Design the fuselage length between a drone's payload bay and its detachable tail. Datum: nose tip at ground level; x left, y aft, z up, mm.

- Outside: y 1010–1362; half-width/keel/crown 95/176/405 at y 1000, 70/211/372 at 1362
- Front neighbour: a 12 long lip, 1.45 inside the outer surface
- Wing: seat z 350 to y 1094; M5 screws from above at (±62, 1042), 200 N up each
- Tail joint, y 1362: metal frame 126 × 146 × 1.9 centred at z 291; Ø6 pins, 12 long, at (0, 352) and (±34, 239)
- Tail latches: catches on floors at x ±49, z 295, screws at y 1338.5; 600 N each
- Connector: 34 wide, 16 high, at (0, 291) in the joint
- Camera: Ø100 flange at (0, 1175, 189), body Ø70 × 28 above, four M3 on Ø92
- Satellite receiver with compass: Ø56, base at (0, 1140, 366); motor leads pass below
- Rain; 60 a year

The 1.3 mm skin leaves 0.15 mm for glue over the neighbour's lip. PA12 powder printing suits the latch pockets and connector recess, which would otherwise need side cores or bonded boxes.

Each wing screw lifts with 200 N, too much for a bare skin. Its flanged M5 insert sits in a 16 mm boss on a 4 mm cross beam, and a gusset of the same thickness spreads the pull 50 mm down the side.

At the tail joint a 4 mm wall is recessed so that the metal frame lies flush. The pin holes are 6.6 mm, so the frame locates the pins and the nylon only clears them. Slots in the bottoms of the latch pockets take tapped metal plates, which keep the 600 N out of the plastic.

The camera hangs from four M3 inserts in a round seat that is cored out between them. A 2 mm shelf near the crown carries the receiver, and a clip across the bay holds the power leads low, away from its compass.

Rain that gets in at the tail joint runs forward. Behind a closed rim it would stand 6 mm deep in the camera's seat, so the rim has a notch 5 mm wide at its front, down to the seat's floor at z 191.5. At the low front end it would stand about 9 mm deep against the neighbour's ring frame, so the keel has a 4 mm hole at y 1026, just behind the lip. Only what drips on the lip itself stays there, at most 1.3 mm deep.

The part in build123d (millimetres):

```python
"""Camera bay shell."""

import math
from bisect import bisect
from build123d import *

LENGTH = 2263
BOND = 0.3  # room for glue round a tube or plug in a printed bore, on the diameter
SLIDE = 0.3  # play of a plug-in joint in a printed bore
GAP = 0.5  # round hatches, lids and control surfaces
LEAD = 0.6  # lead-in at the mouth of a bore
FAR = 700  # reach of a cut that goes right through
HULL = [(0, 0, 236, 236, 2), (8, 15, 222, 252, 2), (30, 31, 208, 272, 2.1), (60, 47, 195, 293, 2.2), (100, 63, 181, 316, 2.25),
        (160, 81, 165, 342, 2.3), (240, 97, 150, 368, 2.45), (340, 108, 139, 391, 2.6), (450, 113, 134, 406, 2.8),
        (560, 114, 135, 414, 3), (700, 110, 144, 418, 3), (850, 103, 159, 416, 3), (1000, 95, 176, 405, 3), (1150, 85, 192, 391, 3),
        (1362, 70, 211, 372, 3), (1600, 58, 226, 354, 2.8), (1800, 51, 234, 340, 2.4), (1950, 47, 238, 332, 2.1),
        (2100, 41, 244, 326, 2), (2162, 36, 249, 321, 2)]
NOSE_END = 340
PAYLOAD_END = 1010
SPLIT_Y = 1362
HULL_WALL, WEB = 1.3, 2  # skin; frames, decks and beams
FRAME_W = 12
PEG_D = 5
PEG_L = 5
PEG_LEAD = 0.4
LAP = 12  # the fuselage is a stressed skin: aft of the nose, each length is bonded over a lip of the one ahead, and the glue works in shear
LIP_FRONT = 30
ROOM_FRONT = 10
GUTTER = (5, 3)
DRAIN_Y, DRAIN_D = 1026, 4  # in the keel, just behind the front neighbour's lip
GNSS_AT = (0, 1140, 366)
GNSS_SHELF = 44
GNSS_LEAD_Y = 1130
LEAD_GUIDES = ((960, 264), (1115, 224))
LEAD_SLOT = (18, 6)
TURRET_Y = 1175
TURRET_Z = 189
TURRET_BODY = (70, 28)
TURRET_FLANGE = (100, 3)
TURRET_PCD = 92
RIM_NOTCH = 5  # width; it lets water out of the turret's seat, forward to the drain
SEAT_Z, SEAT_FRONT, SEAT_REAR, SEAT_OPENING = 350, 572, 1092, (148, 584, 1000)  # where the centre wing lies on the fuselage
SEAT_PLAY = 2  # before and behind it, for the lengths of the prints: its dowels alone place it fore and aft
FRONT_WALL = 3.5
REAR_BOLT = (62, 1042, 372)
REAR_GUSSET = (4, 50)
FLANGED_INSERT, INSERT_FLANGE = (7, 8), (11, 1)  # M5
SLOT_PLAY = 2
POWER_PLUG = (16, 34, 10)
POWER_EARS, POWER_EAR_Z = (44, 7), (2, 4)  # two screws hold each fixed half: their pitch and the ears' width; the ears' depth from the mating face
LATCH_SCREWS = ((-21, 0), (-36, 0))
CATCH_SCREWS = ((36.5, -6), (36.5, 6))
LATCH_HOLE = 4.3
LATCH_SETBACK, LATCH_POCKET = 13, (-54, 42)  # pivot to the joint; ends of the pocket
LATCH_PLATE_T, LATCH_PLATE_X, LATCH_LEDGE, LATCH_SEAT = 4.76, (-43, 41.5), 2, 5  # tapped plates under ledges; the screws go on into the floor as dowels
HULL_LATCH_X, HULL_LATCH_Z, HULL_POCKET_W = 49, 295, 46
JOINT_Z, JOINT_FRAME, JOINT_T, JOINT_WALL = 291, (126, 146, 52), 1.9, 4
JOINT_PINS = ((0, 61), (-34, -52), (34, -52))
JOINT_PIN = (6, 24)
JOINT_WINDOWS = ((32, 66, 34), (-34, 44, 40))  # height, width, depth
TAPPING_PILOT = {2.2: 1.7, 2.9: 2.3}
INSERT_L = {3: 5, 4: 6, 5: 7}
UP = (0, 0, 1)
DOWN = (0, 0, -1)
AFT = (0, 1, 0)
FORE = (0, -1, 0)
LEFT = (1, 0, 0)
CUT = Mode.SUBTRACT


def block(x=(-FAR, FAR), y=(-FAR, LENGTH), z=(-FAR, FAR)):
    (x0, x1), (y0, y1), (z0, z1) = sorted(x), sorted(y), sorted(z)
    return Solid.make_box(x1 - x0, y1 - y0, z1 - z0, Plane((x0, y0, z0)))


def about(middle, width):
    return middle - width / 2, middle + width / 2


def rod(start, way, d, length):
    return Solid.make_cylinder(d / 2, length, Plane(start, z_dir=way))


def bore(mouth, way, d, depth, lead=LEAD):
    """A hole from its mouth along way, with a lead-in."""
    outline = Wire.make_polygon([(0, 0, -1), (d / 2 + lead, 0, -1), (d / 2 + lead, 0, 0), (d / 2, 0, lead), (d / 2, 0, depth), (0, 0, depth)])
    return Plane(mouth, z_dir=way) * Solid.revolve(Face(outline), 360, Axis.Z)


def slot_bore(place, d, depth, lead=1):
    """A hole along the place's z, drawn out along its x, with a lead-in."""
    with BuildPart() as hole:
        for z, flare in ((-1, lead), (0, lead), (lead, 0), (depth, 0)):
            with BuildSketch(Plane.XY.offset(z)):
                SlotCenterToCenter(SLOT_PLAY, d + 2 * flare)
        loft(ruled=True)
    return place * hole.part.solid()


def pad(x, y, z, width, length, radius):
    """A block with round corners between two heights."""
    outline = Face.make_rect(width, length, Plane((x, y, z[0])))
    return Solid.extrude(outline.fillet_2d(radius, outline.vertices()), (0, 0, z[1] - z[0]))


def facing(origin, z_dir, x_dir=None):
    return Location(Plane(origin, x_dir=x_dir, z_dir=z_dir))


def sides(*solids):
    return [*solids, *(solid.mirror(Plane.YZ) for solid in solids)]


def circle_of(diameter, count=4, first=45):
    return [(diameter / 2 * math.cos(a), diameter / 2 * math.sin(a)) for a in (math.radians(first + 360 * k / count) for k in range(count))]


def insert_hole(place, d):
    """For a heat-set insert whose face lies at place."""
    return place * bore((0, 0, 0), DOWN, d + 1, INSERT_L[d] + 1.2, 0.3)


def flanged_hole(place, depth=FLANGED_INSERT[1] + LEAD):
    """For a flanged insert, whose flange lies flush at place."""
    return [place * rod((0, 0, 0), DOWN, FLANGED_INSERT[0], depth), place * rod((0, 0, 1), DOWN, INSERT_FLANGE[0] + BOND, INSERT_FLANGE[1] + 1)]


def pilot_hole(place, d, depth):
    return place * bore((0, 0, 0), DOWN, TAPPING_PILOT[d], depth, 0.3)


def power_boss(place):
    """Round a power connector's half, which lies above its place."""
    return place * block(about(0, POWER_PLUG[0] + 2 * WEB), about(0, sum(POWER_EARS) + 2 * WEB), (-1, POWER_PLUG[2]))


def ear_seats(place, z):
    return [place * facing((0, y, z), DOWN) for y in about(0, POWER_EARS[0])]


def power_recess(place, play, depth=POWER_PLUG[2] + 1):
    """With a step for each ear."""
    return [place * block(about(0, POWER_PLUG[0] + play), about(0, POWER_PLUG[1] + play), (-2, depth)),
            place * pad(0, 0, (-2, POWER_EAR_Z[1]), POWER_EARS[1] + play, sum(POWER_EARS) + play, 3)]


def power_pocket(place, depth=POWER_PLUG[2] + 1):
    """For a fixed half, with the pilot of each ear's screw."""
    return [*power_recess(place, SLIDE, depth), *(pilot_hole(seat, 2.2, 5) for seat in ear_seats(place, POWER_EAR_Z[1]))]


JOINT_PLACE = facing((0, SPLIT_Y, JOINT_Z), FORE, LEFT)  # x to the left, y up, z forward
HULL_POCKET = facing((HULL_LATCH_X, SPLIT_Y + LATCH_SETBACK, HULL_LATCH_Z), LEFT, FORE)
OVER = Rot(0, 180, 0)
SPLIT_PLUG = facing((0, SPLIT_Y, JOINT_Z), AFT, UP)
REAR_INSERT = Pos(*REAR_BOLT[:2], SEAT_Z)
TURRET_INSERTS = [facing((x, TURRET_Y + y, TURRET_Z), DOWN) for x, y in circle_of(TURRET_PCD)]


def between(rows, at):
    """The row at a station, on curves that pass through the given rows and never overshoot them."""
    rates = [[(v - u) / (b[0] - a[0]) for u, v in zip(a, b)] for a, b in zip(rows, rows[1:])]
    slopes = [rates[0], *([2 * p * q / (p + q) if p * q > 0 else 0 for p, q in zip(a, b)] for a, b in zip(rates, rates[1:])), rates[-1]]
    k = min(max(bisect([row[0] for row in rows], at) - 1, 0), len(rows) - 2)
    h = rows[k + 1][0] - rows[k][0]
    t = (at - rows[k][0]) / h
    return [(1 + 2 * t) * (1 - t) ** 2 * a + t * (1 - t) ** 2 * h * p + t * t * (3 - 2 * t) * b + t * t * (t - 1) * h * q
            for a, b, p, q in zip(rows[k], rows[k + 1], slopes[k], slopes[k + 1])]


def stations(start, end, count):
    return [start + (end - start) * k / (count - 1) for k in range(count)]


def handle(fullness):
    """How far the poles of a section's quarter stand from its ends."""
    return (8 * 2 ** (-1 / fullness) - 4) / 3


def oval(y, half, low, mid, high, below, above, lean=0.0):
    """A section across y, widest at the height mid, with a fullness below and above. With lean, both halves fall in from there and leave a chine."""
    quarters = []
    for side, reach, n in ((1, high - mid, above), (-1, high - mid, above), (-1, low - mid, below), (1, low - mid, below)):
        k = handle(n)
        poles = [(side * half, y, mid), (side * half * (1 - lean * k), y, mid + k * reach), (side * half * k * (1 - lean), y, mid + reach), (0, y, mid + reach)]
        quarters.append(Edge.make_bezier(*(poles if side * reach > 0 else poles[::-1])))
    return Wire(quarters)


def hull_row(y):
    """Half width, keel, crown and fullness. Laid out over the root of y, so that the nose is round."""
    return between([(math.sqrt(row[0]), *row[1:]) for row in HULL], math.sqrt(y))[1:]


def hull_section(y, wall=0.0):
    half, keel, crown, n = hull_row(y)
    half_in, keel_in, crown_in = (wall * math.hypot(1, b - a) for a, b in zip((half, keel, crown), hull_row(y + 1)))
    return oval(y, half - half_in, keel + keel_in, (keel + crown) / 2, crown - crown_in, n, n)


def hull(start, end, wall=0.0):
    """A length of the fuselage, or with wall the room inside it."""
    if start <= LIP_FRONT:
        steps = [start + (end - start) * t * (0.15 + 0.85 * t) for t in stations(0, 1, 25)]
    else:
        steps = stations(start, end, 3 + round((end - start) / 35))
    return Solid.make_loft([hull_section(y, wall) for y in steps])


def peg_places(y, side):
    """On one side of a ring frame: one in the shell and one in the hatch."""
    half, keel, crown, _ = hull_row(y)
    x = half - FRAME_W / 2 - 1.5
    return [facing((side * x, y, z), AFT, LEFT) for z in about((keel + crown) / 2, (crown - keel) / 5)]


def pegs(y):
    return [place * rod((0, 0, -1), UP, PEG_D, PEG_L + 1) for side in (1, -1) for place in peg_places(y, side)]


def peg_holes(y):
    """Round on the left, and slots on the right, which take up the difference in width between two prints"""
    size = PEG_D + SLIDE, PEG_L + 1, PEG_LEAD
    return [*(place * bore((0, 0, 0), UP, *size) for place in peg_places(y, 1)), *(slot_bore(place, *size) for place in peg_places(y, -1))]


def lap(y):
    """A lip that stands aft from a ring frame, inside the skin of the next length and under its deck."""
    wall, deck = HULL_WALL + BOND / 2, SEAT_Z - WEB - BOND / 2
    with BuildPart() as inside:
        add(hull(y - LAP, y + LAP + 1, wall + HULL_WALL))
        if y < SEAT_REAR:
            add(block(z=(deck - HULL_WALL, FAR)), mode=CUT)
    with BuildPart() as lip:
        add(Solid.make_loft([hull_section(at, wall + lead) for at, lead in ((y - 1, 0), (y + LAP - 1.5, 0), (y + LAP, 0.4))], ruled=True))
        add(hull(y - LAP / 2, y, HULL_WALL / 2))  # its root, in the skin
        add(inside.part, mode=CUT)
        if y < SEAT_REAR:
            add(block(y=(y, LENGTH), z=(deck, FAR)), mode=CUT)
    return lip.part


def ring_frame(y0, y1):
    middle = (y0 + y1) / 2
    with BuildPart() as frame:
        add(block(y=(y0, y1)))
        add(Solid.extrude(Face(hull_section(middle, FRAME_W)).moved(Pos(0, -FRAME_W, 0)), (0, 2 * FRAME_W, 0)), mode=CUT)
    return frame.part


def hull_length(start, end, inside=(), outside=()):
    """A length of shell. A ring frame stands ahead of each bonded joint, and behind the nose's too, so this length has none. inside: what stands in its room; outside: what is added to its skin."""
    with BuildPart() as room:
        add(hull(max(start, ROOM_FRONT), end, HULL_WALL))
        if start == NOSE_END:
            add(ring_frame(start - WEB, start + WEB), mode=CUT)
        if end != SPLIT_Y:
            add(ring_frame(end - WEB, end + WEB), mode=CUT)
        add(inside, mode=CUT)
    with BuildPart() as shell:
        add(hull(start, end))
        for solid in outside:
            add(solid)
        add(room.part, mode=CUT)
        if start == NOSE_END:
            add(peg_holes(start), mode=CUT)
        if end == NOSE_END:
            add(pegs(end))
        elif end != SPLIT_Y:
            add(lap(end))
    return shell.part


SEAT_ENDS = SEAT_FRONT - SEAT_PLAY, SEAT_REAR + SEAT_PLAY
GUTTERS = (SEAT_ENDS[0], SEAT_ENDS[0] + GUTTER[0]), (SEAT_ENDS[1] - GUTTER[0], SEAT_ENDS[1])


def wing_deck():
    return block(y=(SEAT_ENDS[0] - FRONT_WALL, SEAT_ENDS[1] + WEB), z=(SEAT_Z - WEB, FAR))


def gutter(k, wall=0.0):
    return block(y=(GUTTERS[k][0] - wall, GUTTERS[k][1] + wall), z=(SEAT_Z - GUTTER[1] - wall, SEAT_Z + 1))


def wing_seat():
    width, front, rear = SEAT_OPENING
    return [block(y=SEAT_ENDS, z=(SEAT_Z, FAR)), pad(0, (front + rear) / 2, (SEAT_Z - 2 * WEB, SEAT_Z + 1), width - 2, rear - front, 2)]


def latch_tub(place, width, well=0):
    """Walls and floor of a latch pocket, and of the slot for its tapped plates. well: more room for a finger behind the lever."""
    return [place * block((LATCH_POCKET[0] - well - WEB, LATCH_POCKET[1] + WEB), about(0, width + 3), (-WEB, 40)),
            place * block((LATCH_PLATE_X[0] - WEB - GAP, LATCH_POCKET[1] + WEB), about(0, width + 2 * (LATCH_LEDGE + WEB)), (-LATCH_PLATE_T - WEB, WEB + GAP)),
            *(place * rod((x, y, 0), DOWN, 9, LATCH_PLATE_T + LATCH_SEAT + 1) for x, y in LATCH_SCREWS + CATCH_SCREWS)]


def latch_pocket(place, width, well=0):
    start, end = LATCH_POCKET[0] - well, LATCH_POCKET[1]
    return [place * pad((start + end) / 2, 0, (0, 40), end - start, width, 2),
            place * block((LATCH_PLATE_X[0] - GAP, end), about(0, width + 2 * LATCH_LEDGE + BOND), (-LATCH_PLATE_T, BOND / 2)),
            *(place * rod((x, y, 0), DOWN, LATCH_HOLE, LATCH_PLATE_T + LATCH_SEAT) for x, y in LATCH_SCREWS + CATCH_SCREWS)]


def lead_guide(y, z, width, height, throat=0.0):
    """A bar across the fuselage with a slot for cables; through a throat they are pressed in from above."""
    with BuildPart() as bar:
        with BuildSketch(Plane.XZ.offset(-y)):
            with Locations((0, z)):
                Rectangle(FAR, height + 12)
                RectangleRounded(width, height, 2.5, mode=CUT)
                if throat:
                    Rectangle(throat, height + 12, align=(Align.CENTER, Align.MIN), mode=CUT)
        extrude(amount=WEB / 2, both=True)
    return bar.part


def lead_clips(start, end):
    return [lead_guide(y, z, *LEAD_SLOT, throat=4) for y, z in LEAD_GUIDES if start < y < end]


def joint_outline(grow=0.0):
    with BuildSketch() as outline:
        RectangleRounded(JOINT_FRAME[0] + 2 * grow, JOINT_FRAME[1] + 2 * grow, JOINT_FRAME[2] + grow)
        with Locations(*[(side * (HULL_LATCH_X + HULL_POCKET_W / 2), HULL_LATCH_Z - JOINT_Z) for side in (1, -1)]):  # notches for the latch pockets
            RectangleRounded(HULL_POCKET_W - 2 * grow, HULL_POCKET_W + 4 - 2 * grow, 2, mode=CUT)
    return outline.sketch


def joint_windows():
    return [pad(0, z, (-2 * JOINT_WALL, 2 * JOINT_WALL), width, depth, 10) for z, width, depth in JOINT_WINDOWS]


def joint_wall():
    return [block(y=about(SPLIT_Y, 2 * JOINT_WALL)), *sides(*latch_tub(HULL_POCKET, HULL_POCKET_W))]


def joint_cuts(connector, pin_hole):
    """Recess for the joint frame, with the windows, pin holes and pockets behind it."""
    recess = Solid.extrude(joint_outline(0.2).face().moved(Pos(0, 0, -JOINT_T)), (0, 0, 2 * JOINT_T))
    pins = [rod((x, z, -JOINT_PIN[1] / 2), UP, pin_hole, JOINT_PIN[1]) for x, z in JOINT_PINS]
    return [*(JOINT_PLACE * solid for solid in (recess, *joint_windows(), *pins)), *power_pocket(connector), *sides(*latch_pocket(HULL_POCKET, HULL_POCKET_W))]


ring = lambda height: rod((0, TURRET_Y, TURRET_Z), UP, TURRET_FLANGE[0] + 4, height)
gusset = Face(Wire.make_polygon([(-8, 0, 0), (40, 0, 0), (40, 0, -REAR_GUSSET[1]), (30, 0, -REAR_GUSSET[1]), (-8, 0, -11)]))
inside = [wing_deck(), gutter(1, WEB), *sides(REAR_INSERT * rod((0, 0, 0), DOWN, 16, 11), REAR_INSERT * Pos(0, -REAR_GUSSET[0] / 2) * Solid.extrude(gusset, (0, REAR_GUSSET[0], 0))),
          block(y=about(REAR_BOLT[1], REAR_GUSSET[0]), z=(SEAT_Z - 11, SEAT_Z)), *joint_wall(), power_boss(SPLIT_PLUG * OVER),
          block(y=about(GNSS_AT[1], GNSS_SHELF), z=(GNSS_AT[2] - WEB, GNSS_AT[2])), ring(8.5), *lead_clips(PAYLOAD_END, SPLIT_Y)]
with BuildPart() as core:  # of the turret's seat, between its inserts
    add(rod((0, TURRET_Y, TURRET_Z + 2.5), UP, TURRET_FLANGE[0], 20))
    add(block(about(0, RIM_NOTCH), (TURRET_Y - TURRET_FLANGE[0] / 2 - 3, TURRET_Y), (TURRET_Z + 2.5, TURRET_Z + 10)))  # the notch in the rim's front
    add([place * rod((0, 0, 0), DOWN, 10, 8.5) for place in TURRET_INSERTS], mode=CUT)
with BuildPart() as shell:
    add(hull_length(PAYLOAD_END, SPLIT_Y, inside, [ring(30)]))
    add([wing_seat()[0], gutter(1), *joint_cuts(SPLIT_PLUG * OVER, JOINT_PIN[0] + 2 * SLIDE), *sides(*flanged_hole(REAR_INSERT))], mode=CUT)
    add(core.part, mode=CUT)
    add([bore((0, TURRET_Y, TURRET_Z), UP, TURRET_BODY[0] + 2 * GAP, 30), rod((0, GNSS_LEAD_Y, GNSS_AT[2] + 1), DOWN, 12, 2 * WEB)], mode=CUT)
    add([insert_hole(place, 3) for place in TURRET_INSERTS], mode=CUT)
    add(rod((0, DRAIN_Y, hull_row(DRAIN_Y)[1] - 10), UP, DRAIN_D, 14), mode=CUT)

result = shell.part
```
